Two of these hold a robot's 13 kg battery down, one near each side, and come off whenever it is changed. The battery is 168 mm long and stands between two level bridges, its top 54 mm above them; each bridge has an M5 thread for the part, the two 210 mm apart, and a foam pad 150 mm long and 6 mm thick must be squeezed to 4 mm on the battery's top. Handle and plug fill the middle of the battery to 70 mm from the centre line, its sides end at 125 mm, and a jolt of 1.5 g pulls each part upward with about 100 N.

The shape follows the battery: up from one bridge, across the top and down to the other, a hat folded from a single 2 mm strip of S235. Unlike a webbing strap it has a fixed height, so the pad is squeezed the same each time and nobody has to judge the tension.

That height is 54 + 4 + 2 = 60 mm. Inside it measures 169 mm, 0.5 mm clear of the battery at each end, so it also keeps the pack from sliding towards a bridge.

A width of 30 mm fits between the handle and the battery's edge. With 100 N spread over the top, taken as simply supported, the bending is 100 × 169 / 8 = 2.1 N m and the stress about 106 MPa. Each foot has one 5.5 mm hole, so two screws free it. Zinc plating keeps it from rusting.

The part in build123d (millimetres):

```python
"""Battery strap."""

from build123d import *

FRAME_T = 3
WELL_BOTTOM = 53
BRIDGE_TOP = 212
BATTERY_SIZE = (168, 250, 210)
WELL_FLOOR = WELL_BOTTOM + FRAME_T
BATTERY_TOP = WELL_FLOOR + BATTERY_SIZE[2]
STRAP_T, STRAP_W, STRAP_PITCH, STRAP_END = 2, 30, (210, 210), 9
PAD_T = 4
STRAP_H = BATTERY_TOP + PAD_T + STRAP_T - BRIDGE_TOP
CLEAR = {3: 3.4, 4: 4.5, 5: 5.5, 6: 6.6, 8: 9, 10: 11}
SIDES = (1, -1)


def level(z):
    return Plane.XY.offset(z)


def rounded(*corners):
    """A polygon of (x, y) or (x, y, radius)."""
    with BuildSketch() as sketch:
        Polygon(*[c[:2] for c in corners], align=None)
        for c in corners:
            if len(c) > 2:
                fillet(sketch.vertices().sort_by_distance((c[0], c[1], 0))[0], c[2])
    return sketch.sketch


def folded(t, *line, inside=None):
    """The section of a sheet along its middle line: right angles, inside radius t unless given."""
    left, right, r = [], [], inside or t
    for k, p in enumerate(line):
        ways = [(Vector(b) - Vector(a)).normalized() for a, b in zip(line[max(k - 1, 0):k + 1], line[max(k - 1, 0) + 1:k + 2])]
        u, v = -sum(w.Y for w in ways) * t / 2, sum(w.X for w in ways) * t / 2
        radii = [(), ()] if len(ways) < 2 else [(r,), (r + t,)][::1 if ways[0].cross(ways[1]).Z > 0 else -1]
        left.append((p[0] + u, p[1] + v, *radii[0]))
        right.append((p[0] - u, p[1] - v, *radii[1]))
    return rounded(*right, *left[::-1])


def hat(t, inside, height, foot):
    """A hat section that stands on y = 0: half the width inside, height over all, half the width over the feet."""
    leg = inside + t / 2
    return folded(t, (-foot, t / 2), (-leg, t / 2), (-leg, height - t / 2), (leg, height - t / 2), (leg, t / 2), (foot, t / 2))


def cut(plane, sketch, depth):
    extrude(plane * sketch, amount=depth, dir=-plane.z_dir, mode=Mode.SUBTRACT)


def holes(plane, spots, d, depth):
    with BuildSketch() as sketch:
        with Locations(*spots):
            Circle(d / 2)
    cut(plane, sketch.sketch, depth)


with BuildPart() as strap:
    extrude(Plane.XZ * hat(STRAP_T, BATTERY_SIZE[0] / 2 + 0.5, STRAP_H, STRAP_PITCH[0] / 2 + STRAP_END), amount=STRAP_W / 2, both=True)
    holes(level(STRAP_T), [(s * STRAP_PITCH[0] / 2, 0) for s in SIDES], CLEAR[5], STRAP_T)

result = strap.part
```
